Inside a robot's waist, a 15 mm bundle of sleeved wires runs up a fixed steel tube and twists by ±165° as the robot turns. Design the guide that keeps the bundle off the metal at both ends of the tube, 600 a year. The tube has a 44 mm bore, a 50 mm outside and 1 mm chamfers. Its upper end stands free, and a seal must still pass over the outside. Its lower end lies 4 mm above the underside of an iron deck, behind a 45 mm hole. The bundle needs a way of at least 30 mm to twist in, and one guide should serve both ends.

The sleeve rubs here at every turn of the waist, so the guide is acetal: it slides well without grease and doesn't fray the sleeve. A turned part needs no mould at 600 a year.

The body is 44.3 mm across and holds by its press in the 44 mm bore. It reaches 20 mm in. At the lower end 4 mm of that is lost in the deck's hole, and most of the rest still grips the tube. The last 2 mm taper to 43 mm to start the press.

Cold and creep set the size of that press. Across 44 mm, acetal shrinks about 0.0043 mm more than steel for each degree of cooling, so a press of 0.08 mm would be gone 19 degrees below the temperature at which it was pressed in, and sooner once the acetal had crept; the lower guide could then drop out. The press is therefore 0.3 mm: with half of it crept away, it still holds through nearly 35 degrees of cooling.

A 48 mm lip, 6 mm high, stops it against the tube's end above and against the deck below, where it overlaps the 45 mm hole. It stays inside the tube's 50 mm, so the seal passes. The way through is 34 mm and widens towards both ends, so the bundle bends over a slope and not over an edge.

The model, in FreeCAD:

```python
"""Tube bush. One in each mouth of the waist tube, so that the twisting sleeve touches no metal; origin under its lip"""

import FreeCAD as App
import Part
from FreeCAD import Vector

LEAD = 0.5  # lead-in chamfer of seats and spigots


def turned(profile):
    """Revolves (radius, height) corners about the Z axis."""
    points = [Vector(r, 0, z) for r, z in profile]
    face = Part.Face(Part.makePolygon(points + points[:1]))
    return face.revolve(Vector(0, 0, 0), Vector(0, 0, 1), 360)


TUBE_OD = 50
TUBE_ID = 44
BUSH_MOUTH, BUSH_SUNK, BUSH_LIP = 34, 20, 6
BUSH_PRESS = 0.3  # the body is this much over the tube's bore, so that it holds when cold and crept
TUBE_BUSH = [
    (TUBE_ID / 2 - 0.5, -BUSH_SUNK),
    ((TUBE_ID + BUSH_PRESS) / 2, 2 - BUSH_SUNK),
    ((TUBE_ID + BUSH_PRESS) / 2, 0),
    (TUBE_OD / 2 - 1, 0),
    (TUBE_OD / 2 - 1, BUSH_LIP - LEAD),
    (TUBE_OD / 2 - 1 - LEAD, BUSH_LIP),
    (BUSH_MOUTH / 2 + 4, BUSH_LIP),
    (BUSH_MOUTH / 2 + 1, BUSH_LIP - 3),
    (BUSH_MOUTH / 2, BUSH_LIP - 8),
    (BUSH_MOUTH / 2, 6 - BUSH_SUNK),
    (BUSH_MOUTH / 2 + 2, -BUSH_SUNK),
]

bush = turned(TUBE_BUSH)

result = bush
Part.show(result)
```
